In a finger exoskeleton, this piece joins the middle joint to an adjustable slide that carries the end joint. The datum is the middle joint's axis on the finger's centre plane. On the thumb's side, an idler 15.2 mm in diameter fills 12.6 to 16.2 mm from that plane, and a 5 mm pin offers a bearing length from 16.3 to 21.3 mm. The slide's flat top lies 9.9 mm above the axis, with pairs of M1.6 threads 4 mm apart at 9 mm either side; it must be set over 8 mm, with each pair's middle from 9.3 to 17.3 mm ahead of the axis, and clamped. Two 0.6 mm ropes leave the idler at a radius of 7 mm and run forward beside the finger, closing on the axis by about 1 mm in 10. At 10 mm ahead of it they are 14 mm out at 6 mm above the axis and 15 mm out at 6 mm below. Either may pull 80 N. The joint turns from straight to 90°, bears 0.56 N m, and must stop against the shell behind it at both ends. The next finger leaves 14 mm. Ten a year, worn on skin.

All the load enters at one side and leaves through the top, so the piece is an ear with a roof. The roof is 1.3 mm thick. At the 90° stop the lower rope's 80 N pulls 16.55 mm below the roof's middle, and bends it with 1,324 N mm. Taken alone, the 20.2 mm of width that its slots leave sees 1,324 / 5.7 = 232 MPa, too much for nylon. Grade 2 titanium, which also stands sweat uncoated, yields at 275 MPa, so it holds with only 1.2 in hand.

The ear is 2 mm thick outside a pocket for the idler. A 10 mm boss lengthens it to hold a bush 7 mm outside and 5 mm long on the pin.

Two slots, 12 mm between end centres, let the screw pairs move 8 mm. The roof reaches only 11.3 mm toward the next finger.

When the finger is straight, the roof's square end meets the shell behind. At 90° a 2.8 mm peg does. It presses on that shell 9.5 mm below the axis, so it takes 59 N. The ropes pass through 1.6 mm holes. The whole piece is milled from bar.

CAD program (CadQuery, mm):

```python
"""Middle shell."""

import math
import cadquery as cq

FAR = 120
CLEAR = {1.6: 1.8, 2: 2.2, 2.5: 2.7, 3: 3.4, 4: 4.5}
LEAD_IN = 0.3

HINGE_Y = 12.5
OUTER_EAR_Y = (16.3, 18.3)
BUSH_5 = (5, 7, 5)  # bore, outside and length
SHELL_TOP = 11.2
SLIDE_TOP = 9.9
MIDDLE_FRONT = -21.5
MIDDLE_FAR_Y = 11.3
MIDDLE_SIDE = [(0, 0, 7.4), (2.2, 9.8, -2.2), (0, SHELL_TOP, 0), (MIDDLE_FRONT, SHELL_TOP, 0), (MIDDLE_FRONT, 8.6, 0), (-13.6, 7, -1.6), (-10, -5.4, 2)]
MIDDLE_PLAN = [(9, -OUTER_EAR_Y[1]), (9, MIDDLE_FAR_Y), (MIDDLE_FRONT, MIDDLE_FAR_Y), (MIDDLE_FRONT, -HINGE_Y - 1), (-13.5, -OUTER_EAR_Y[1])]
MIDDLE_SHOULDER = [(-19, 9.2), (-15.5, 9.9), (-14, SHELL_TOP), (-14, 13), (-19, 13)]
MIDDLE_POCKET = [(-8, -9), (9, -9), (9, 8.9), (-8, 8.9)]  # the extensor passes under its roof when the finger is straight
PEG, PEG_Y = (-9.5, -8.6, 1.4), (-14.5, -8.5)  # it meets the proximal shell at full flexion
MIDDLE_BOSS_D, MIDDLE_BOSS_Y, RIB_L, RIB_H = 10, OUTER_EAR_Y[0] + BUSH_5[2], 1.5, 0.8
BAR_X = -12.3
BAR_Y = 9
BAR_PITCH = 4
BAR_SCREW = 1.6
ADJUST = (-5, 3)
BAR_SLOT_W = CLEAR[BAR_SCREW]
TENDON_GUIDES = [(-14, 6), (-15, -6)]  # extensor and flexor pass straight through, with 0.2 mm or more all round when the screw pairs are at BAR_X, but only 0.07 mm at the slide's shortest setting


def side(y):
    return cq.Workplane("XZ", origin=(0, y, 0))


def belt(circles, y):
    """The outline of a belt that runs anticlockwise round the circles."""
    runs = []
    for (x0, z0, r0), (x1, z1, r1) in zip(circles, circles[1:] + circles[:1]):
        angle = math.atan2(z1 - z0, x1 - x0) - math.asin((r1 - r0) / math.hypot(x1 - x0, z1 - z0))
        u, v = math.sin(angle), -math.cos(angle)
        runs.append(((x0 + u * r0, z0 + v * r0), (x1 + u * r1, z1 + v * r1)))
    path = side(y).moveTo(*runs[0][0])
    for (_, stop), (onward, _) in zip(runs, runs[1:] + runs[:1]):
        path = path.lineTo(*stop)
        if math.dist(stop, onward) > 1e-5:
            path = path.tangentArcPoint(onward, relative=False)
    return path.close()


ear = belt(MIDDLE_SIDE, -HINGE_Y).extrude(OUTER_EAR_Y[1] - HINGE_Y)
plate = cq.Workplane(origin=(MIDDLE_FRONT, -HINGE_Y, SLIDE_TOP)).box(
    -MIDDLE_FRONT, HINGE_Y + MIDDLE_FAR_Y, SHELL_TOP - SLIDE_TOP, centered=False
)
rib = cq.Workplane(origin=(-RIB_L, -HINGE_Y, SHELL_TOP)).box(
    RIB_L, HINGE_Y + MIDDLE_FAR_Y, RIB_H, centered=False
)

plan = (
    cq.Workplane("XY")
    .polyline(MIDDLE_PLAN)
    .close()
    .extrude(FAR / 2, both=True)
    .edges("|Z and <X")
    .fillet(1)
    .edges(cq.selectors.NearestToPointSelector((*MIDDLE_PLAN[-1], 0)))
    .fillet(4)
)
shoulder = (
    cq.Workplane("YZ")
    .polyline(MIDDLE_SHOULDER)
    .close()
    .extrude(FAR / 2, both=True)
    .edges(cq.selectors.NearestToPointSelector((0, *MIDDLE_SHOULDER[1])))
    .fillet(4)
)
pocket = (
    side(-HINGE_Y)
    .polyline(MIDDLE_POCKET)
    .close()
    .extrude(OUTER_EAR_Y[0] - HINGE_Y)
    .edges("<X and >Z")
    .fillet(3.2)
)
shell = ear.union(plate).union(rib).intersect(plan).cut(shoulder).cut(pocket)

peg_root = belt([MIDDLE_SIDE[-1], PEG], -HINGE_Y).extrude(-HINGE_Y - PEG_Y[0])
peg = side(PEG_Y[1]).center(*PEG[:2]).circle(PEG[2]).extrude(HINGE_Y + PEG_Y[1])
boss = side(-OUTER_EAR_Y[1]).circle(MIDDLE_BOSS_D / 2).extrude(MIDDLE_BOSS_Y - OUTER_EAR_Y[1])
shell = shell.union(peg_root).union(peg).union(boss)

slots = (
    cq.Workplane("XY", origin=(0, 0, SLIDE_TOP))
    .pushPoints([(BAR_X + sum(ADJUST) / 2, s * BAR_Y) for s in (-1, 1)])
    .slot2D(BAR_PITCH + ADJUST[1] - ADJUST[0] + BAR_SLOT_W, BAR_SLOT_W)
    .extrude(SHELL_TOP - SLIDE_TOP)
)
guides = cq.Workplane("YZ", origin=(-13, 0, 0)).pushPoints(TENDON_GUIDES).circle(1.6 / 2).extrude(6)
bush = side(-OUTER_EAR_Y[0]).circle(BUSH_5[1] / 2).extrude(BUSH_5[2])

result = (
    shell.cut(slots)
    .cut(guides)
    .cut(bush)
    .faces("<Y")
    .edges(cq.selectors.RadiusNthSelector(0))
    .chamfer(LEAD_IN)
)
```
